The upper front of a fume hood needs a removable panel, 600 a year. Heights are from the room's floor, depths from the front face of the two posts.

The posts are 1000 apart, and the panel closes the space from 1403 to 1800 high. Behind it slides a window whose frame begins at 35 deep. Four brackets are fixed to the posts' inner faces, from 12 to 30 deep, with flat faces at 1404.2 (looking down) and 1798.8 (looking up). Each has a vertical M4 thread, 476 from the centreline and 21 deep. The lower two screws also hold rubber stops under the panel, which the rising window hits; allow 200 N upward in all.

When the window is shut its top is at 1420, and the fan needs at least 0.01 m² of air through the panel just above that height. No finger should get through.

The air holes choose the process. There are 176 of them, each 8 mm square, and a turret punch makes each with one stroke of a standard tool; the press brake then folds the edges. The material is 1.2 mm DC01, powder coated.

The holes give 176 x 64 = 11,264 mm², a little over the 0.01 m² asked. They stand in 11 groups of 4 x 4 with 8 mm webs, and the lowest edge is at 1423, just above the shut window.

The panel is 998 x 397, with 1 mm free at each post. Its top and bottom edges fold back 27 mm to lie against the brackets, with 4.5 mm holes for the screws. The window's blow goes from the stop straight through the lower flange into the bracket, so it doesn't bend the panel. Set 3 mm behind the posts' face, these flanges end 5 mm short of the window. The side flanges are only 8 mm deep, to pass in front of the brackets.

CAD program (CadQuery, mm):

```python
"""Front panel, lying on its face.

The origin is the centre of its front face, 1601.5 above the floor and 3 behind
the posts' face; y points up and z to the rear.
"""

import cadquery as cq

W = 1200
H = 1800
T = 1.2  # all steel panels; every bend has an inside radius of one thickness
SIDES = (-1, 1)
CLEAR = 4.5
POST = 100
OPEN = W / 2 - POST
PANEL_Y, PANEL_Z, PANEL_T, PANEL_EDGE = 3, 1403, 27, 8
STOP_X, STOP_Y = 476, 21  # the screws, from the centreline and from the posts' face
VENT, VENT_PITCH, VENT_GROUP, VENT_GROUPS, VENT_Z = 8, 16, 81, 11, 1451

LENGTH = 2 * OPEN - 2
WIDTH = H - PANEL_Z


def channel(plane, width, height, length, t=T):
    """A sheet on z = 0, to outside sizes, with the two edges along its length folded up."""
    x = width / 2
    return (
        cq.Workplane(plane)
        .moveTo(-x, height)
        .lineTo(-x, 2 * t)
        .tangentArcPoint((-x + 2 * t, 0), relative=False)
        .lineTo(x - 2 * t, 0)
        .tangentArcPoint((x, 2 * t), relative=False)
        .lineTo(x, height)
        .lineTo(x - t, height)
        .lineTo(x - t, 2 * t)
        .tangentArcPoint((x - 2 * t, t), relative=False)
        .lineTo(-x + 2 * t, t)
        .tangentArcPoint((-x + t, 2 * t), relative=False)
        .lineTo(-x + t, height)
        .close()
        .extrude(length / 2, both=True)
    )


# The folds stop short of the corners
panel = channel("XZ", LENGTH, PANEL_EDGE, WIDTH - 4 * T).union(
    channel("YZ", WIDTH, PANEL_T, LENGTH - 4 * T)
)

# Holes for the four screws, of which the lower two also hold the rubber stops
holes = (
    cq.Workplane("XZ")
    .pushPoints([(s * STOP_X, STOP_Y - PANEL_Y) for s in SIDES])
    .circle(CLEAR / 2)
    .extrude(WIDTH, both=True)
)

# Groups of 4 x 4 square vents
vent_spots = [
    (VENT_GROUP * (group - (VENT_GROUPS - 1) / 2) + VENT_PITCH * (i - 1.5), VENT_PITCH * (j - 1.5))
    for group in range(VENT_GROUPS)
    for i in range(4)
    for j in range(4)
]
vents = (
    cq.Workplane("XY", origin=(0, VENT_Z - (PANEL_Z + H) / 2, 0))
    .pushPoints(vent_spots)
    .rect(VENT, VENT)
    .extrude(2 * T, both=True)
)

result = panel.cut(holes).cut(vents)
```
